- Piston of a double-acting cylinder that closes a log grapple: 63 mm bore, 200 bar on either side.
- The end stops are 167 mm apart, and the stroke must be at least 120 mm.
- Datum: the base stop. With the piston resting there, oil must still enter through a 6 mm hole in the bore, centred 13 mm from the stop.
- Rod: 20 mm spigot with a shoulder on the side away from the base. An M20 lock nut, 30 mm across flats and 24 high, holds it on the base side. A 16.5 x 2 mm O-ring in the spigot, in a groove 7.3 to 10 mm from the shoulder, seals against the piston's bore.
- Seal: 63 x 52 x 4.2 mm. Guide strip: 9.5 x 1.5 mm.
- Force: 62.3 kN closing, 46.3 kN opening, also against the stops.
- 300 a year.

Length costs stroke, so the nut goes inside the piston. At 44 mm long it leaves 123 mm of stroke. I turn it from ductile iron, which is strong enough and kind to the bore if it ever touches.

The base end is a skirt, 54 mm across and 18 long. It leaves a 4.5 mm ring of space round it, so the oil hole stays open when the piston is home. Inside is a recess of 44 mm, 26 deep, with room for a socket round the nut. The hub behind it is 18 mm thick.

The seal groove comes next, then the guide strip near the rod end. Behind the seal groove 4 mm of wall remains, and 46.3 kN against the base stop presses it with 77 MPa. The body is 62.8 mm across, so the strip carries the side load and not the iron.

CAD program (build123d, mm):

```python
"""Piston."""

from build123d import *

LEAD = 0.5                                      # lead-in chamfer
BORE = 63
PISTON_L, SKIRT_D, SKIRT_L, PISTON_PLAY, NUT_ROOM = 44, 54, 18, 0.2, (44, 26)
PISTON_SEAL_GROOVE, GUIDE_RING_GROOVE = (52, 23, 27.2), (60, 31, 40.7)
ROD_THREAD = 20


def section(outside, inside=None, grooves=()):
    """Half the section of a turned piece: skins as (diameter, z) with z rising, and grooves as (diameter, diameter, from, to)."""
    inside = inside or [(0, outside[0][1]), (0, outside[-1][1])]
    with BuildSketch(Plane.XZ) as half:
        Polygon(*[(d / 2, z) for d, z in outside + inside[::-1]], align=None)
        for a, b, low, high in grooves:
            with Locations(((a + b) / 4, (low + high) / 2)):
                Rectangle(abs(a - b) / 2, high - low, mode=Mode.SUBTRACT)
    return half.sketch


PISTON = ([(SKIRT_D - 1, 0), (SKIRT_D, LEAD), (SKIRT_D, SKIRT_L), (BORE - 2, SKIRT_L), (BORE - PISTON_PLAY, SKIRT_L + 1), (BORE - PISTON_PLAY, PISTON_L - 1), (BORE - 2, PISTON_L)],
          [(NUT_ROOM[0] + 1, 0), (NUT_ROOM[0], LEAD), (NUT_ROOM[0], NUT_ROOM[1]), (ROD_THREAD, NUT_ROOM[1]), (ROD_THREAD, PISTON_L - 1.5), (ROD_THREAD + 1.5, PISTON_L)])

with BuildPart() as piston:
    revolve(section(*PISTON, [(BORE, *PISTON_SEAL_GROOVE), (BORE, *GUIDE_RING_GROOVE)]), Axis.Z)

result = piston.part
```
